A welded steel column carries the upper body of a reception robot. It has two upright square tubes, 30 × 30 × 2 mm, on a flat foot plate. The corner between tube and plate needs stiffening on the front and rear face of each tube.

Interfaces, from the corner where tube face and plate meet:
- the plate runs on for 46 mm;
- the tube face is flat and free for 180 mm upward;
- a weld bead joins tube and plate along the corner itself.

Load: a push of 100 N on the body, 1158 mm above the plate, shared by two tubes. It may come from the front or the rear.

Quantity: 400 a year. The column is painted after welding.

Each tube brings 50 × 1.158 = 58 N m to the plate. On the tube's own 30 mm that is a couple of 1930 N in the welds. With a gusset of 42 mm on either side the base grows to 114 mm, and the couple falls to about 510 N.

The piece is a plain triangle of 6 mm S235 steel, laser cut, which welds readily to the tube. It is 42 mm long, so 4 mm of plate is left for the weld round its end. It is 100 mm high and tapers to 8 mm at the top, so the tube's stiffness changes gradually. Its toe is 8 mm high too, since a sharp point would burn away in welding.

The inner corner is cut off by 6 mm, to clear the bead between tube and plate.

The part in build123d (millimetres):

```python
"""Gusset."""

from build123d import *

FOOT_T = 6
GUSSET = (42, 100)


def outline(points, mode=Mode.ADD):
    """A polygon in the open sketch; a third number rounds that corner."""
    with BuildSketch(mode=Mode.PRIVATE) as shape:
        corners = [p[:2] for p in points]
        turn = sum(a[0] * b[1] - a[1] * b[0] for a, b in zip(corners, corners[1:] + corners[:1]))
        Polygon(*corners[::1 if turn > 0 else -1], align=None)
        for x, y, r in (p for p in points if len(p) > 2):
            fillet(shape.vertices().sort_by_distance((x, y, 0))[0], r)
    add(shape.sketch, mode=mode)


long, high = GUSSET
with BuildPart() as gusset:
    with BuildSketch():
        outline([(6, 0), (long, 0), (long, 8), (8, high), (0, high), (0, 6)])
    extrude(amount=FOOT_T / 2, both=True)

result = gusset.part
```
